The outer end of a winch drum's shaft runs in a bought pillow block, which needs a support on the winch's bed.

- Datum: centre of the support's foot, on the bed; X runs across the shaft.
- The shaft's axis lies 78.8 mm above the bed. The pillow block (UCP203) has its axis 30.2 mm above its own foot. That foot measures 127 x 38 mm, and its two M10 bolts stand at X = ±47.5.
- A 1 mm peel shim lies under the pillow block. The bolts reach 13 mm below the shim.
- Two M6 countersunk screws come up through the bed at X = ±25 and reach 12 mm in.
- An M6 tie rod to a load cell enters the end at negative X, 18.7 mm above the bed, and pulls with up to 105 N.
- The bearing's own load is below 50 N.
- Spray; four a year.

The heights leave 78.8 - 30.2 - 1 = 47.6 mm for the support. A stock aluminium bar of 38.1 x 47.625 mm fits that and also matches the pillow block's foot, so the part is a 127 mm length of bar, sawn, drilled and tumbled. A welded or milled stand would save a little mass and cost more work.

The solid block takes all threads directly. The M10 holes have 17 mm of thread for bolts that reach 13 mm in. The M6 holes in the foot have 14 mm.

The tie rod's thread enters the end, under one of the M10 holes. That hole's drill point stops about 23 mm above the bed, while the tie's hole reaches up to about 22 mm, so the two don't meet. Fine levelling is left to the shim, so the bar's height needs no machining. Peeling only lowers the pillow block, though, and the heights above already use the shim's full 1 mm. Where the bar or the pillow block comes out a few tenths low, a plain 0.5 mm shim goes under the peel shim, which is then peeled to suit; the bolts still reach 12.5 mm in.

The model, in OpenSCAD:

```openscad
// Riser.

$fn = 96;

PITCH = [[6, 1.0], [10, 1.5]];
TAP_DRILL = [[6, 5], [10, 8.5]];
SHELF_TOP = 804;
SOLE_T = 6.35;
TABLE_H = 25;
BED_T = 7.94;
BED_Z = SHELF_TOP + SOLE_T + TABLE_H;
RISER_L = 127;
RISER_W = 38.1;
RISER_H = 47.625;
RISER_SCREW_X = [-25, 25];
PILLOW_BOLT_X = [-47.5, 47.5];
CELL_Z = 868;
eps = 0.6;

// A blind tapped hole going up from the origin, with its thread and drill point.
module tapped(m, thread) {
    r = lookup(m, TAP_DRILL) / 2;
    deep = thread + ceil(3 * lookup(m, PITCH));
    rotate_extrude()
        polygon([
            [0, -eps], [m / 2, -eps], [m / 2, thread],
            [r, thread], [r, deep], [0, deep + 0.6 * r]
        ]);
}

difference() {
    translate([-RISER_L / 2, -RISER_W / 2, 0])
        cube([RISER_L, RISER_W, RISER_H]);

    // pillow bolts, from the top
    for (x = PILLOW_BOLT_X)
        translate([x, 0, RISER_H])
            rotate([180, 0, 0])
                tapped(10, 17);

    // riser screws, from below
    for (x = RISER_SCREW_X)
        translate([x, 0, 0])
            tapped(6, 14);

    // load cell screw, in the end
    translate([-RISER_L / 2, 0, CELL_Z - BED_Z - BED_T - 6])
        rotate([0, 90, 0])
            tapped(6, 14);
}
```
